Three places in a moulded nylon gearbox need a metal seat for the end of a 1.5 mm steel axis. One piece should serve all three.

- Hole in the moulding: 2.8 mm across and at least 1.2 mm deep, in a boss 4.6 mm across. Its mouth widens to 3.2 mm over the first 0.2 mm.
- Two of the seats hold a fixed pin, 1.5 mm h5, pushed in by hand. In the third a 1.47 mm journal turns at up to 900 rpm.
- The end of a turning gear, 3 mm across or more, lies 0.25 to 0.3 mm above the moulding's face and may rub on the seat.
- Side load on the axis is up to 70 N at stall.
- When the housing closes, two axes must find their seats blind.
- Grease is present. 150,000 a year, three to a gearbox.

Pressed straight into nylon, a 1.5 mm axis would bear on it with 70 / (1.5 × 1.2) = 39 MPa. A bush with a 2.8 mm shank bears over 0.8 mm, between the hole's widened mouth and the taper at its own end. That still brings the pressure down to 70 / (2.8 × 0.8) = 31 MPa, and the bush gives the turning journal a metal bore.

Free-cutting brass suits both uses and the 150,000 a year from bar. Shank, flange and hole are turned in one holding, then the bore is reamed to 1.5 mm: a push fit for the pin and 0.03 mm of play for the journal.

The shank is knurled and 0.02 mm over the hole, with a taper at its end to start it. It is 1.2 mm long, as deep as the shallowest hole. The flange, 3.6 mm across and 0.2 mm thick, stops it at the moulding's face and leaves 0.05 to 0.1 mm to the gear, which then rubs on brass. A countersink 0.3 mm deep widens the mouth to 2.1 mm and catches the axis during blind closing.

The part in build123d (millimetres):

```python
"""Pin bush, drawn with its flange down: z = 0 is the moulding's face, and the shank runs up into the hole. The knurl isn't drawn."""

from build123d import *

LEAD_IN = 0.2
GRIP = 0.02
PIN_D = 1.5
BUSH_D = 2.8
BUSH_L = 1.2
BUSH_FLANGE_D = 3.6
BUSH_FLANGE_T = 0.2
BUSH_SINK = 0.3


def turned(profile):
    """The half section (radius, height) of a round piece, to be revolved about z."""
    with BuildSketch(Plane.XZ, mode=Mode.PRIVATE) as section:
        Polygon(*profile, align=None)
    return section.sketch


def bush_profile():
    r = (BUSH_D + GRIP) / 2
    return [(BUSH_FLANGE_D / 2, -BUSH_FLANGE_T), (BUSH_FLANGE_D / 2, 0), (r, 0), (r, BUSH_L - LEAD_IN), (r - LEAD_IN / 2, BUSH_L)]


r = PIN_D / 2
with BuildPart() as bush:
    revolve(turned([(r, BUSH_SINK - BUSH_FLANGE_T), (r + BUSH_SINK, -BUSH_FLANGE_T), *bush_profile(), (r, BUSH_L)]), Axis.Z)

result = bush.part
```
